- Driven by three planets, it makes two discs orbit in a robot reducer.
- Datum: lower end, z = 0.
- Taper bearing cones, 55 bore and 17 wide, at z = 0 to 17 and 57.4 to 74.4, each pressed on from its own end. A 3 mm spacer lies between each cone and the cams.
- Discs: 16 mm thick, from z = 20.2 and 38.2, their axes 2 mm off centre, the lower toward +x and the upper opposite. Each runs on caged rollers of 60 mm bore, directly on this part, also fitted from its own end.
- Studs: three, 9.028 mm feet, 14 long, on 18.9 mm radius at 35°, 155° and 275°; their collars rest at z = 78.7.
- A motor pinion, 20.7 mm across the tips, may reach into the middle.
- Load: 13 kN on each disc's seat, in opposite directions; 48 N m; up to about 730 rpm, with quick reversals.
- 1,500 a year.

Loose eccentrics on a keyed shaft would add fits to the very position that the discs depend on, so both cams are one piece with the shaft. Rollers run on them directly, which asks for a hard surface: 16MnCr5, turned with the cams in offset jaws, case hardened there to 60 HRC, and ground.

Each cam is 60 mm across and 16.4 wide. With 2 mm of throw its low side is at 28 mm radius, still half a millimetre above the 55 mm journal, so a roller set and a grinding wheel both pass from the end. A 68 mm collar between the cams keeps the cages apart. Reliefs beside the cams let the wheel run out. The upper end is 54.6 mm, so that the cone slides freely until it reaches its seat.

A 24 mm bore clears the pinion. Six through holes of 10.5 mm between the studs cut the inertia for quick reversals; the thinnest wall, 1.65 mm to the bore, is the price.

CAD program (CadQuery, mm):

```python
"""Eccentric shaft."""

import cadquery as cq
from math import cos, radians, sin, tan

BREAK, EDGE, LEAD = 0.3, 0.5, 1.0  # chamfers: broken edge, outer edge, lead-in
CORNER = 0.8  # radius in turned corners
DRILL_POINT = 140
REAM_STOCK = 0.2  # on the diameter
HOUSING_H = 88
PLATE_T = 12
RELIEF_W, RELIEF_RAMP, RELIEF_DEPTH = 0.7, 0.7, 0.3  # at the foot of a journal
SHAFT_D = 55
SHAFT_W = 17
CONE_FIT = 0.015
THROW = 2
DISC_T = 16
DISC_GAP = 2
CAM_D = 60
CAM_PLAY, CAM_FLOAT = 0.002, 0.2
COLLAR_D, CAM_ROOT = 68, 0.4  # the collar between the cams; the radius in the relief beside each
CAM_SPACER_T = 3
FLANGE_PROUD = 12
FLOOR_DEPTH = 7
BOSS_H = 11.5
BOSS_BORE_H = 5.5
MODULE = 0.9
SUN_TEETH, PLANET_TEETH, PLANETS = 21, 21, 3
RING_FACE = 12.5
STUD_CIRCLE = MODULE * (SUN_TEETH + PLANET_TEETH)
STUD_START = 35
STUD_D = 9
STUD_COLLAR_H = 1
STUD_HOLE_H = 16
STUD_DRILL_H = 17
SHAFT_BORE = 24
SHAFT_END_D = 54.6  # lets the upper cone slide to its seat
LIGHT_D, LIGHT_TURNS = 10.5, (40, 80)  # holes that cut the shaft's inertia, counted from each stud
Z_HOUSING = FLANGE_PROUD + PLATE_T
Z_INPUT_PLATE = Z_HOUSING + HOUSING_H
Z_FACE = Z_INPUT_PLATE + PLATE_T
Z_MID = Z_HOUSING + HOUSING_H / 2
Z_DISC_LOW, Z_DISC_HIGH = Z_MID - DISC_GAP / 2 - DISC_T, Z_MID + DISC_GAP / 2
Z_CAM_LOW, Z_CAM_HIGH = Z_DISC_LOW - CAM_FLOAT, Z_DISC_HIGH + DISC_T + CAM_FLOAT
Z_BEARING_LOW, Z_BEARING_HIGH = Z_CAM_LOW - CAM_SPACER_T - SHAFT_W, Z_CAM_HIGH + CAM_SPACER_T
Z_SHAFT = Z_BEARING_LOW
Z_FLOOR = Z_FACE - FLOOR_DEPTH
Z_TEETH = Z_FLOOR + BOSS_H - BOSS_BORE_H - RING_FACE
Z_SHAFT_TOP = Z_TEETH - STUD_COLLAR_H


def polar(radius, angle):
    return radius * cos(radians(angle)), radius * sin(radians(angle))


STUD_ANGLES = [STUD_START + 360 * k / PLANETS for k in range(PLANETS)]
STUD_AT = [polar(STUD_CIRCLE / 2, angle) for angle in STUD_ANGLES]
LIGHT_AT = [polar(STUD_CIRCLE / 2, angle + turn) for angle in STUD_ANGLES for turn in LIGHT_TURNS]


def point_height(diameter, angle=DRILL_POINT):
    return diameter / 2 / tan(radians(angle / 2))


SHAFT_L = Z_SHAFT_TOP - Z_SHAFT
CAM_R, CAM_W = (CAM_D - CAM_PLAY) / 2, DISC_T + 2 * CAM_FLOAT
CAM_FROM, CAM_TO = Z_CAM_LOW - Z_SHAFT, Z_CAM_HIGH - Z_SHAFT
CAMS = [(THROW, CAM_FROM), (-THROW, CAM_TO - CAM_W)]
JOURNAL_R = (SHAFT_D + CONE_FIT) / 2
CAM_CORE_R = JOURNAL_R + BREAK / 2  # what lies inside both cams
JOURNAL_TO = Z_BEARING_HIGH + SHAFT_W - Z_SHAFT
RELIEF_R = JOURNAL_R - RELIEF_DEPTH


def cam_edges(shaft, *levels):
    return (
        shaft.edges("%CIRCLE")
        .filter(lambda edge: abs(edge.radius() - CAM_R) < 0.001)
        .filter(lambda edge: any(abs(edge.Center().z - z) < 0.01 for z in levels))
    )


shaft = (
    cq.Workplane("XZ")
    .moveTo(SHAFT_BORE / 2 + BREAK, 0)
    .lineTo(JOURNAL_R - LEAD, 0)
    .lineTo(JOURNAL_R, LEAD)
    .lineTo(JOURNAL_R, CAM_FROM - RELIEF_W - RELIEF_RAMP)
    .lineTo(RELIEF_R, CAM_FROM - RELIEF_W)
    .lineTo(RELIEF_R, CAM_FROM - CAM_ROOT)
    .tangentArcPoint((CAM_ROOT, CAM_ROOT))
    .lineTo(CAM_CORE_R, CAM_FROM)
    .lineTo(CAM_CORE_R, CAM_FROM + CAM_W)
    .lineTo(COLLAR_D / 2, CAM_FROM + CAM_W)
    .lineTo(COLLAR_D / 2, CAM_TO - CAM_W)
    .lineTo(CAM_CORE_R, CAM_TO - CAM_W)
    .lineTo(CAM_CORE_R, CAM_TO)
    .lineTo(RELIEF_R + CAM_ROOT, CAM_TO)
    .tangentArcPoint((-CAM_ROOT, CAM_ROOT))
    .lineTo(RELIEF_R, CAM_TO + RELIEF_W)
    .lineTo(JOURNAL_R, CAM_TO + RELIEF_W + RELIEF_RAMP)
    .lineTo(JOURNAL_R, JOURNAL_TO + EDGE)
    .lineTo(SHAFT_END_D / 2, JOURNAL_TO + LEAD)
    .lineTo(SHAFT_END_D / 2, SHAFT_L - EDGE)
    .lineTo(SHAFT_END_D / 2 - EDGE, SHAFT_L)
    .lineTo(SHAFT_BORE / 2 + BREAK, SHAFT_L)
    .lineTo(SHAFT_BORE / 2, SHAFT_L - BREAK)
    .lineTo(SHAFT_BORE / 2, BREAK)
    .close()
    .revolve(360, (0, 0, 0), (0, 1, 0))
)
for x, z in CAMS:
    cam = (
        cq.Workplane("XY", origin=(0, 0, z))
        .moveTo(x, 0)
        .circle(CAM_R)
        .moveTo(0, 0)
        .circle(SHAFT_BORE / 2)
        .extrude(CAM_W)
    )
    shaft = shaft.union(cam)
shaft = cam_edges(shaft, CAM_FROM, CAM_TO).chamfer(BREAK)
shaft = cam_edges(shaft, CAM_FROM + CAM_W, CAM_TO - CAM_W).fillet(CORNER)

top = cq.Workplane("XY", origin=(0, 0, SHAFT_L))
shaft = shaft.copyWorkplane(top).pushPoints(LIGHT_AT).cskHole(LIGHT_D, LIGHT_D + 2 * EDGE, 90)

# reamed for the stud, with the drilled core going on below
STUD_CORE = STUD_D - REAM_STOCK
stud_hole = (
    cq.Workplane("XZ")
    .moveTo(0, 0)
    .lineTo(STUD_D / 2 + EDGE, 0)
    .lineTo(STUD_D / 2, -EDGE)
    .lineTo(STUD_D / 2, -STUD_HOLE_H)
    .lineTo(STUD_CORE / 2, -STUD_HOLE_H)
    .lineTo(STUD_CORE / 2, -STUD_DRILL_H)
    .lineTo(0, -STUD_DRILL_H - point_height(STUD_CORE))
    .close()
    .revolve(360, (0, 0, 0), (0, 1, 0))
)
for x, y in STUD_AT:
    shaft = shaft.cut(stud_hole.translate((x, y, SHAFT_L)))

result = shaft
```
